The rear bearing of a servo motor, 28 mm outside and 8 mm wide, must slide lengthwise as shaft and housing warm, without rattling. This part is its seat within an aluminium end shield, whose hub is 36.5 mm across and 12 mm long. From the bearing's front face rearward come the bearing, then a wave washer 27.6 mm outside, 23 inside and 1.4 high when loaded, which needs a backing. The 12 mm shaft passes through. The seat takes 94 N radial and 40 N from the washer, works up to 110 °C and must never shift in the shield. The yearly need is 10,000.

If the bearing sat directly in aluminium, its seat would open by 28 × 11e-6 × 90 = 0.03 mm more than the bearing at 110 °C. I therefore make the seat of C45 steel, turned from tube, and have the shield cast round it.

The ring is 31.5 mm outside. A groove 2 mm wide and 0.5 mm deep fills with aluminium and locks it lengthwise. The wall is about 1.75 mm, and 1.25 mm under the groove.

The bore is 28.01 mm, a sliding fit. It goes in with stock and is finished after casting, when the aluminium has already shrunk on to it. A lip 1 mm thick reaches in to 21 mm, so it backs the whole washer and clears the shaft. Bearing, washer and lip add up to the length: 8 + 1.4 + 1 = 10.4 mm.

The part in build123d (millimetres):

```python
"""Seat ring, about the shaft's axis z. z = 0 is the motor's flange face and the rear lies toward -z, so the bearing's front face is at z = -103."""

from build123d import *

LEAD_IN = 0.5
REAR_BEARING = (12, 28, 8, 17.1)
REAR_BEARING_AT = -103
REAR_BEARING_END = REAR_BEARING_AT - REAR_BEARING[2]
WAVE_H = 1.4
SEAT_OD, SEAT_LIP_D, SEAT_LIP_T, SEAT_KEY_D, SEAT_KEY_W = 31.5, 21, 1, 30.5, 2
SEAT_END = REAR_BEARING_END - WAVE_H - SEAT_LIP_T
SEAT_D = REAR_BEARING[1] + 0.01


def turned(points):
    """A solid of revolution about z, from (radius, z) corners."""
    with BuildPart() as part:
        with BuildSketch(Plane.XZ):
            with BuildLine():
                Polyline(*points, close=True)
            make_face()
        revolve(axis=Axis.Z)
    return part.part


def seat_outside():
    """The steel ring's outside, front to rear, with the groove that keys it into the shield."""
    key = (REAR_BEARING_AT + REAR_BEARING_END) / 2
    return [(SEAT_OD / 2, REAR_BEARING_AT), (SEAT_OD / 2, key), (SEAT_KEY_D / 2, key), (SEAT_KEY_D / 2, key - SEAT_KEY_W), (SEAT_OD / 2, key - SEAT_KEY_W), (SEAT_OD / 2, SEAT_END), (SEAT_LIP_D / 2, SEAT_END)]


stock = 0

bore, floor = SEAT_D / 2 - stock, SEAT_END + SEAT_LIP_T

result = turned([*seat_outside(), (SEAT_LIP_D / 2, floor), (bore, floor), (bore, REAR_BEARING_AT - LEAD_IN), (bore + LEAD_IN, REAR_BEARING_AT)])
```
